- Closes the vent port of a glue pump's feed chamber. The operator opens it to let air out after each change of cartridge.
- Port, measured inward from the block's flat face: O-ring recess 11.6 across and 1.2 deep, then an M8 × 1 thread to 13.6, drilled on to 17.
- O-ring: bore 8, cord 1.5.
- Pressure: 4 bar.
- Touches epoxy resin or amine hardener, and ketone flush; must come loose after glue has dried on it.
- Two per machine, 400 a year.

Glue, hardener and solvent call for stainless steel, and 303 turns easily. The plug is turned and threaded from bar, and two flats are milled last.

The head is meant to bear on the block's face, so that the recess alone sets the squeeze: 1.5 mm of cord in 1.2 mm is 20%, however hard it is tightened. A plain 8 mm land under the head centres the ring. Behind it a 6.6 mm undercut lets the thread run out below its root. The land is 1 mm long and so ends 0.2 mm short of the port's thread. A land of 1.5 mm would meet that thread while the head still stood 0.3 mm off the face, which would leave the 1.5 mm cord a gap of 1.5 mm and no squeeze, and the port would leak.

The shank is 12 mm long and stays within the port's thread. Pressure is no issue: 4 bar on an 11 mm circle pushes with 38 N. Breaking dried glue loose matters more, so the head is 20 mm across and 6 mm high with flats 16 mm apart for a spanner. Even at the flats it overlaps the recess by 2.2 mm.

CAD program (OpenSCAD, mm):

```openscad
// Bleed plug.

$fn = 96;

PLUG_D = 20;
PLUG_FLATS = 16;
PLUG_H = 6;
PLUG_L = 12;
eps = 0.01;

// The land under the head is 1 long, to end within the port's recess, 1.2 deep.
PLUG_PROFILE = [
    [0, -PLUG_L], [6.6, -PLUG_L], [8, 0.7 - PLUG_L], [8, -3.5],
    [6.6, -3.5], [6.6, -1], [8, -1], [8, 0],
    [PLUG_D, 0], [PLUG_D, PLUG_H - 0.5], [PLUG_D - 1, PLUG_H], [0, PLUG_H]
];

// Revolves [diameter, z] points about z.
module turned(profile) {
    rotate_extrude()
        polygon([for (p = profile) [p[0] / 2, p[1]]]);
}

intersection() {
    turned(PLUG_PROFILE);
    translate([-PLUG_FLATS / 2, -PLUG_D, -PLUG_D])
        cube([PLUG_FLATS, 2 * PLUG_D, PLUG_D + PLUG_H + eps]);
}
```
